Flaps and ailerons of a model glider are each moved by a small servo through a short link. One link must serve all four places.

- Datum: the outer hole of the servo's arm, 1.4 mm across in a nylon plate 1.5 mm thick.
- The surface's horn has its pin 49 mm away. The horn's plane lies 2.7 mm to one side of the arm's mid-plane.
- On the pin sits a bought clevis with an M1.4 x 0.3 thread. The thread runs from 8.5 to 18 mm short of the pin.
- Length is trimmed by turning the clevis.
- The servo pushes and pulls with up to about 10 N.
- No tools or loose parts at the arm. Open to wet grass.
- 48,000 a year.

Bent wire gives a link and its joint in one piece. I use 1.2 mm stainless steel, which turns freely in the 1.4 mm hole and does not rust. Over 49 mm it buckles at about 80 N, against the servo's 10. The 2.7 mm offset also bends it: 27 N mm, or about 160 MPa, which is below the steel's yield.

One end has a Z-bend that hooks through the arm and needs no keeper. Over the arm's thickness the bend takes up about 1.6 mm, 0.2 mm more than the hole, so the arm is worked over it by hand and its nylon gives. Its step is 5.4 mm, twice the 2.7 mm offset, so the arm sits at the middle of the step and the rod runs in the horn's plane. With bends of 1.5 mm radius, 2.4 mm of the step stay straight for the 1.5 mm arm. A 5 mm tail stops it slipping out.

The other end is threaded M1.4 over 12 mm. It stops 9.5 mm short of the pin, so 8.5 mm are engaged in the clevis, and the spare thread allows trimming.

CAD program (OpenSCAD, mm):

```openscad
// Wing pushrod. The Z-bend's middle lies on z at the origin; the threaded end points to +x.

$fn = 96;

UNDERSIDE = 115.5;
HINGE_X = 450;
WIRE = 1.2;
WIRE_BEND = 1.5;
WIRE_STEP = 5.4;
WIRE_TAIL = 5;
ROD_THREAD = 1.4;
ROD_THREAD_LENGTH = 12;
ARM_HOLES = [[7.5, 1.4], [11, 2.1], [14.5, 1.4]];
ARM_OUTER = ARM_HOLES[2][0];
AILERON_SERVO_X = 401;
WING_SERVO_Z = 121.7;
WING_HORN_HOLES = [6, 9.5];
ROD_SHORT_OF_PIN = 9.5;

WING_PIN_Z = UNDERSIDE - WING_HORN_HOLES[1];
WING_ROD = norm([HINGE_X - AILERON_SERVO_X, WING_SERVO_Z - ARM_OUTER - WING_PIN_Z]);  // from Z-bend to clevis pin

end = WING_ROD - ROD_SHORT_OF_PIN;
eps = 0.005;

// A round bar along x, from x = from to x = to.
module bar(diameter, from, to) {
    translate([from, 0, 0])
        rotate([0, 90, 0])
            cylinder(d = diameter, h = to - from);
}

// A quarter bend about the origin in the XZ plane, from angle start on.
module bend(start) {
    rotate([90, 0, 0])
        rotate([0, 0, start])
            rotate_extrude(angle = 90)
                translate([WIRE_BEND, 0])
                    circle(d = WIRE);
}

module rod() {
    straight = WIRE_STEP - 2 * WIRE_BEND;

    union() {
        // tail
        translate([0, 0, -WIRE_STEP / 2])
            bar(WIRE, -WIRE_TAIL, -WIRE_BEND + eps);

        // Z-bend
        translate([-WIRE_BEND, 0, -straight / 2])
            bend(-90);
        cylinder(d = WIRE, h = straight + 2 * eps, center = true);
        translate([WIRE_BEND, 0, straight / 2])
            bend(90);

        // long leg and its threaded end
        translate([0, 0, WIRE_STEP / 2]) {
            bar(WIRE, WIRE_BEND - eps, end - ROD_THREAD_LENGTH + eps);
            bar(ROD_THREAD, end - ROD_THREAD_LENGTH, end);
        }
    }
}

rod();
```
